A pair of track wheels, one on each side of the belt's guide lugs, must turn together on one spindle. The spindle runs in two ball bearings of 12 × 28 × 8 mm whose inner faces lie 34 mm either side of the middle plane. Outside them sit the wheels, with 12 mm bores and hubs from 42 to 67 mm; they come off outward when the track is changed. The worst position loads the pair with 2.7 kN, centred 58.5 mm out on each side. It works in mud and water, and 360 are needed a year.

Each wheel puts 1.35 kN on its end, 20.5 mm outside the bearing's middle. That is 28 N m, and on a 12 mm journal 28,000 / 170 = 165 MPa. The load turns round the shaft, and the moment stays the same all the way between the bearings, so the corner at each shoulder takes it in full. A sharp corner about doubles the stress, to 330 MPa; turned C45 endures about 260 MPa. So each corner has a radius of 0.3 mm, the most that the bearing's ring clears, and I choose 42CrMo4, bought as bar that is already quenched and tempered. It is more sensitive to notches, so the stress stays near 325 MPa, but it endures about 370 MPa.

The middle stays bright 16 mm bar, untouched for 68 mm. Its two ends are the shoulders for the bearings' inner rings. The next 8 mm are turned to 12.01 mm for a press fit. Beyond that the ends drop to 11.96 mm, so the bearing slides freely until it reaches its seat, and the wheel slides all the way.

The shaft ends at 66 mm, 1 mm short of the hub's face. A screw and washer in the M8 thread at each end therefore clamp wheel, inner ring and shoulder into one stack, without a key. The thread is 15 mm deep and stops short of the bearing, where bending is highest.

CAD program (CadQuery, mm):

```python
"""Axle."""

import math
import cadquery as cq

PITCH = {2: 0.4, 2.5: 0.45, 3: 0.5, 4: 0.7, 5: 0.8, 6: 1, 8: 1.25, 10: 1.5, 12: 1.5, 16: 1.5, 27: 2}
BEARINGS = {"686": (6, 13, 5), "688": (8, 16, 5), "6001": (12, 28, 8), "6002": (15, 32, 9), "6005": (25, 47, 12), "6803": (17, 26, 5), "6805": (25, 37, 7)}  # all 2RS C3: two rubber seals, greased for life, with the wider play that pressed rings need
LEAD_IN = 0.5
SLIP_FIT = 0.04
FITS = {size: (bore + (0.008 if bore < 10 else 0.01), d - 0.01, width) for size, (bore, d, width) in BEARINGS.items()}  # journal m5, seat N7, and width
WHEEL_FACE = 67
CHEEK_IN = 34
AXLE_D = 16
AXLE_CORNER_R = 0.3  # at the bearings' shoulders: the most that their inner rings clear
END_THREAD = 15


def tap_drill(d):
    return math.ceil(round((d - PITCH[d]) * 10, 3)) / 10


def tapped(body, face, d, depth):
    """Blind thread in the middle of a face, drilled two pitches deeper."""
    return body.faces(face).workplane().cboreHole(tap_drill(d), d, depth, depth + 2 * PITCH[d])


# 42CrMo4, quenched and tempered
d, _, width = FITS["6001"]
end, neck = WHEEL_FACE - 1, (BEARINGS["6001"][0] - SLIP_FIT) / 2
half = [
    (AXLE_D / 2, CHEEK_IN),
    (d / 2, CHEEK_IN),
    (d / 2, CHEEK_IN + width),
    (neck, CHEEK_IN + width),
    (neck, end - LEAD_IN),
    (neck - LEAD_IN, end),
    (0, end),
]
axle = (
    cq.Workplane("XZ")
    .polyline([(r, -z) for r, z in half[::-1]] + half)
    .close()
    .revolve(360, (0, 0), (0, 1))
)
axle = (
    axle.edges("%CIRCLE")
    .filter(lambda e: e.radius() < AXLE_D / 2 - 0.01 and abs(e.Center().z) < CHEEK_IN + 0.01)
    .fillet(AXLE_CORNER_R)
)
axle = tapped(axle, ">Z", 8, END_THREAD)
axle = tapped(axle, "<Z", 8, END_THREAD)

result = axle
```
